- Middle section of a slim servo's case; holds motor, sensor and lower gear bearings. 4,000 a year, dry.
- Datum: x from body middle, z from body underside; axes on the middle plane.
- Outline 25 x 8, R1.2. Seams: z 17.6 (bottom case, bay 6.8 wide) and 26.9 (top case, end tongues 2.76 wide, 1 deep, to x ±11.48).
- Four M1.4 screws pass at x ±11.15, y ±2.75.
- Motor, x 6.7: Ø8, face at z 23.3, nose Ø2.5.
- Output, x -6.6: bearing Ø7, top at 24.5; sensor Ø7 x 3 below, with a round-ended key 2 wide, to R4.5 on -x. Shaft hub Ø3.6; stop lug R2.75, 2.6 wide, z 24.7 to 26.3, halts ±90° from -x; stall 0.88 N·m.
- Bushes Ø2.015: x -1.8, z 23.1 to 26.3; x 2.65, z 23.3 to 24.1.
- Wheels: x 2.65, Ø6.73 from 24.1; x 6.7, Ø6.44, rests at 24.6; x -6.6, Ø7.08 from 26.3.
- Board 1 thick, top z 18.6, back y 2.6.
- Lead grommet notch, 2.5 x 5, centred at z 15.4, left end.

Everything here hangs on bores that must line up through walls of half a millimetre, so I mill it from 6061-T6: the gear well and bush seats from above in one set-up, the large bores from below.

- The well is 7.2 wide, which leaves 0.4 of wall and 0.06 beside the largest wheel.
- A high deck at 26.2 lies under the output wheel and a low one at 24 under the first gears. The step at x -1.2 cuts into the long bush's seat to clear the Ø6.73 wheel; below the low deck the bush is held all round for 0.9.
- The Ø6.44 wheel rests on a half ring only, since its neighbour sweeps the other half.
- The 8.05 motor bore breaks through both faces, so a 3.4 window removes the feather edges.
- One bore takes bearing and sensor.
- Two flat walls stop the lug. At full stall they see about 330 MPa, above yield, so they only guard the sensor.

The part in FreeCAD (millimetres):

```python
"""Middle case."""

import FreeCAD as App
import Part
from FreeCAD import Vector
from math import acos, degrees, radians, sqrt, tan

WIDTH = 25
THICK = 8
CORNER_R = 1.2
LOW_SEAM, HIGH_SEAM = 17.6, 26.9
SCREW_X, SCREW_Y = 11.15, 2.75
SCREWS = [(i * SCREW_X, j * SCREW_Y) for i, j in ((1, 1), (-1, 1), (-1, -1), (1, -1))]
SCREW_CLEAR = 1.5
LEAD_IN = 0.3
EDGE = 0.1
SLIM = 30
WINDOW_WIDE = 3.4
WINDOW_TOP = 23.5
WINDOW_Y, WINDOW_R = 3.8, 1.5  # the window's flanks are arcs about this line
OUT_X, MOTOR_X = -6.6, 6.7
THIRD_X, FOURTH_X = 2.65, -1.8  # the first gear runs under the third, the second over the motor
MOTOR_TOP = 23.3
MOTOR_BORE = 8.05
NOSE_HOLE = 2.55
FACES, WHEEL_GAP, END_PLAY = [0.4, 0.5, 1, 1.85, 3.3], 0.1, 0.05
DECK, PROUD = 24, 0.1  # the bushes stand proud as thrust faces
STACK = [0, 1, 2, 4, 3]  # the wheels from the deck upward: the fourth lies over the output wheel
LEVELS = [DECK + PROUD + sum(FACES[j] + WHEEL_GAP for j in STACK[:STACK.index(k)]) for k in range(5)]
PRESS = 0.01
BUSH_BORE = 1.4
BUSH_SEAT = 2
LONG_BUSH = (BUSH_BORE, 3.2)
ROOM_R = 3.6
HIGH_DECK = LEVELS[4] - PROUD
STEP_X, PAD_R = FOURTH_X + 0.6, 2  # the edge of the high deck, and the half ring that the second gear rests on
TONGUE_X, TONGUE_WIDE, TONGUE_HIGH, SPIGOT_PLAY = 11.5, 2.8, 1, 0.02
MILL_R, STOP_MILL_R = 1.05, 0.75  # inside corners
DECK_SEATS = [(FOURTH_X, HIGH_DECK, LEVELS[4] - LONG_BUSH[1]), (THIRD_X, DECK, MOTOR_TOP)]
LOW_BEARING = (3, 7, 2)
LOW_SEAT_END = 24.5
LOW_SEAT_D = LOW_BEARING[1] - PRESS
RING_RELIEF_D, RING_RELIEF = 5.6, 0.1  # clears the inner rings
HUB_HOLE = 4
STOP_WIDE = 2.6
STOP_ROOM_R = 3.25
POT_D = 7
POT_TOP = LOW_SEAT_END - LOW_BEARING[2]
POT_POCKET = 7.03
POT_KEY_D = 2
BAY_WIDE = 6.8
SPIGOT_X, SPIGOT_LONG, SPIGOT_HIGH = -0.5, 2.8, 1.6
BOARD_BACK = 2.6
BOARD_TOP = 18.6
BOARD_SLOT = 1.2
LEAD_Z = 15.4
NECK_WIDE = 2.5
NECK_HIGH = 5


def outline(arcs):
    """A face bounded by arcs (x, y, radius, start, end), counterclockwise, with straight lines between them."""
    curves = [Part.makeCircle(r, Vector(x, y, 0), Vector(0, 0, 1), start, end) for x, y, r, start, end in arcs]
    edges = []
    for curve, following in zip(curves, curves[1:] + curves[:1]):
        edges.append(curve)
        p = curve.valueAt(curve.LastParameter)
        q = following.valueAt(following.FirstParameter)
        if p.distanceToPoint(q) > 1e-6:
            edges.append(Part.LineSegment(p, q).toShape())
    return Part.Face(Part.Wire(edges))


def prism(face, z0, z1):
    return face.translated(Vector(0, 0, z0)).extrude(Vector(0, 0, z1 - z0))


def stadium(x0, x1, r):
    """A round-ended outline on the middle plane, with its centres at x0 and x1."""
    return outline([(x1, 0, r, -90, 90), (x0, 0, r, 90, 270)])


def block(x0, x1, wide, r):
    """A rounded rectangle on the middle plane, from x0 to x1."""
    y = wide / 2 - r
    return outline([
        (x1 - r, y, r, 0, 90),
        (x0 + r, y, r, 90, 180),
        (x0 + r, -y, r, 180, 270),
        (x1 - r, -y, r, 270, 360),
    ])


def seat(d, deep, lead_in=EDGE, slope=45):
    """The room of a flat-bottomed hole with a lead-in, down from z = 0."""
    room = Part.makeCylinder(d / 2, deep, Vector(0, 0, -deep))
    mouth = Part.makeCone(d / 2, d / 2 + lead_in * tan(radians(slope)), lead_in, Vector(0, 0, -lead_in))
    return room.fuse(mouth)


def from_below(x, z):
    return App.Placement(Vector(x, 0, z), App.Rotation(Vector(1, 0, 0), 180))


def stop_room_outline():
    """The room that the stop swings in, about the output's axis; its two flat walls are the ends of the travel."""
    x = STOP_WIDE / 2 - STOP_MILL_R
    reach = STOP_ROOM_R - STOP_MILL_R
    y = sqrt(reach ** 2 - x ** 2)
    turn = degrees(acos(x / reach))
    return outline([
        (x, y, STOP_MILL_R, 0, turn),
        (0, 0, STOP_ROOM_R, turn, 360 - turn),
        (x, -y, STOP_MILL_R, 360 - turn, 360),
    ])


case = prism(block(-WIDTH / 2, WIDTH / 2, THICK, CORNER_R), LOW_SEAM, HIGH_SEAM)

# Spigot for the bottom case, with the board's slot through it
spigot_wide = BAY_WIDE - 2 * SPIGOT_PLAY
spigot_end = LOW_SEAM - SPIGOT_HIGH
case = case.fuse(Part.makeBox(SPIGOT_LONG, spigot_wide, SPIGOT_HIGH,
                              Vector(SPIGOT_X - SPIGOT_LONG / 2, -spigot_wide / 2, spigot_end)))
case = case.cut(Part.makeBox(MOTOR_X - OUT_X, BOARD_SLOT, BOARD_TOP - spigot_end,
                             Vector(OUT_X, BOARD_BACK - BOARD_SLOT, spigot_end)))
case = case.removeSplitter()
case = case.makeChamfer(LEAD_IN, [e for e in case.Edges
                                  if abs(e.CenterOfMass.z - spigot_end) < 0.001 and e.BoundBox.YLength < 0.01])

# Gear well: a high deck under the last stage, a low one under the first three, and the second gear's half ring
case = case.cut(prism(stadium(OUT_X, MOTOR_X, ROOM_R), HIGH_DECK, HIGH_SEAM))
for x, mouth, floor in DECK_SEATS:
    case = case.cut(seat(BUSH_SEAT, mouth - floor).translated(Vector(x, 0, mouth)))
case = case.cut(prism(block(STEP_X, MOTOR_X, 2 * ROOM_R, MILL_R), DECK, HIGH_DECK))
case = case.cut(prism(stadium(THIRD_X, MOTOR_X, ROOM_R), DECK, HIGH_DECK))
case = case.fuse(prism(outline([(MOTOR_X, 0, PAD_R, -90, 90)]), DECK, LEVELS[1]))
case = case.removeSplitter()
case = case.cut(Part.makeCylinder(NOSE_HOLE / 2, HIGH_SEAM - LOW_SEAM + 2, Vector(MOTOR_X, 0, LOW_SEAM - 1)))

# Notches for the top case's tongues, and the room of the end stop
notch_floor = HIGH_SEAM - TONGUE_HIGH - WHEEL_GAP
notches = prism(block(-TONGUE_X, TONGUE_X, TONGUE_WIDE, MILL_R), notch_floor, HIGH_SEAM)
notches = notches.cut(prism(stadium(OUT_X, MOTOR_X, TONGUE_WIDE), notch_floor - 1, HIGH_SEAM + 1))
case = case.cut(notches)
case = case.cut(prism(stop_room_outline(), LOW_SEAT_END, HIGH_DECK).translated(Vector(OUT_X, 0, 0)))
case = case.cut(Part.makeCylinder(HUB_HOLE / 2, HIGH_DECK - LOW_SEAT_END, Vector(OUT_X, 0, LOW_SEAT_END)))

motor_room = seat(MOTOR_BORE, MOTOR_TOP - LOW_SEAM, LEAD_IN, SLIM)
case = case.cut(motor_room.transformed(from_below(MOTOR_X, LOW_SEAM).toMatrix()))
# The cuts that open the motor's bore through both broad faces
half = WINDOW_WIDE / 2 - WINDOW_R
for y in (-WINDOW_Y, WINDOW_Y):
    window = prism(stadium(MOTOR_X - half, MOTOR_X + half, WINDOW_R), LOW_SEAM, WINDOW_TOP)
    case = case.cut(window.translated(Vector(0, y, 0)))

# One bore takes the lower bearing and, behind it, the potentiometer with its key
pot_room = seat(POT_POCKET, POT_TOP - LOW_SEAM, LEAD_IN, SLIM)
case = case.cut(pot_room.transformed(from_below(OUT_X, LOW_SEAM).toMatrix()))
case = case.cut(Part.makeCylinder(LOW_SEAT_D / 2, LOW_SEAT_END - LOW_SEAM, Vector(OUT_X, 0, LOW_SEAM)))
case = case.cut(Part.makeCylinder(RING_RELIEF_D / 2, LOW_SEAT_END + RING_RELIEF - LOW_SEAM,
                                  Vector(OUT_X, 0, LOW_SEAM)))
case = case.cut(prism(stadium(OUT_X - POT_D / 2, OUT_X, POT_KEY_D / 2 + END_PLAY), LOW_SEAM, POT_TOP))
neck_long = 2 * (WIDTH / 2 + OUT_X)
case = case.cut(Part.makeBox(neck_long, NECK_WIDE, NECK_HIGH,  # upper part of the grommet's notch
                             Vector(OUT_X - neck_long, -NECK_WIDE / 2, LEAD_Z - NECK_HIGH / 2)))

for x, y in SCREWS:
    case = case.cut(Part.makeCylinder(SCREW_CLEAR / 2, HIGH_SEAM - LOW_SEAM + 2, Vector(x, y, LOW_SEAM - 1)))

result = case.removeSplitter()
Part.show(result)
```
